- Closes the underside of one of the two long box beams beneath a 10 t cart's deck.
- Datum: the beam's centre line and mid-length.
- Two upright side plates, 12.7 mm thick, stand on it with their outer faces 100 mm apart. The cart's end plates have their inner faces 1,214.3 mm either way.
- Near mid-length the side plates are only 72 mm high, with an opening 140 mm long above. The 9.5 mm deck begins 107 mm above this part.
- Worst load: 33 kN m of bending at mid-length, this side in tension, with 27 kN of shear.
- Two cable guides hang below, 720 and 890 mm toward the rear and 25 mm outboard, on M6 studs 10 mm long. Left and right beams are opposite in this.
- Indoors, painted with the frame. 120 a year.

The tension at mid-length sets the thickness. I use 12.7 mm S355 plate, the same stock as the side plates. With the low side plates and a 100 mm strip of deck, the section modulus at this edge is about 160 cm³, so 33 kN m gives 206 MPa. Shear across the opening adds about 28, which makes two thirds of yield.

The plate is as wide as the box, 100 mm, and runs the full 2,428.5 mm between the end plates. It has no joint in the stressed length.

It is laser-cut, then drilled and tapped in a jig. The M6 threads go through 12.7 mm, so a 10 mm stud holds over its whole length and doesn't reach the far side. I put the two threads on both sides of the centre line, four in all. Two stay empty on each beam. A plate with only two would also serve left and right, turned over, but could be welded in with the wrong face down. With four, either face will do.

CAD program (FreeCAD, mm):

```python
"""Beam flange."""

import FreeCAD as App
import Part
from FreeCAD import Vector

SHEET = 3.04
PLATE = 12.7
DECK_L = 2500
OVERHANG = 20
SKIN_Y = DECK_L / 2 - OVERHANG
FRAME_Y = SKIN_Y - SHEET
INNER_Y = FRAME_Y - PLATE
BEAM_X = 455
BEAM_W = 100
RING_X = 480
RING_YS = (720, 890)


def holes(d, *places):
    return [Part.makeCylinder(d / 2, PLATE + 2, Vector(x, y, -1)) for x, y in places]


def both(x, y):
    return [(-x, y), (x, y)]


flange = Part.makeBox(BEAM_W, 2 * INNER_Y, PLATE, Vector(-BEAM_W / 2, -INNER_Y, 0))
flange = flange.cut(holes(6, *[place for y in RING_YS for place in both(RING_X - BEAM_X, y)]))

result = flange
Part.show(result)
```
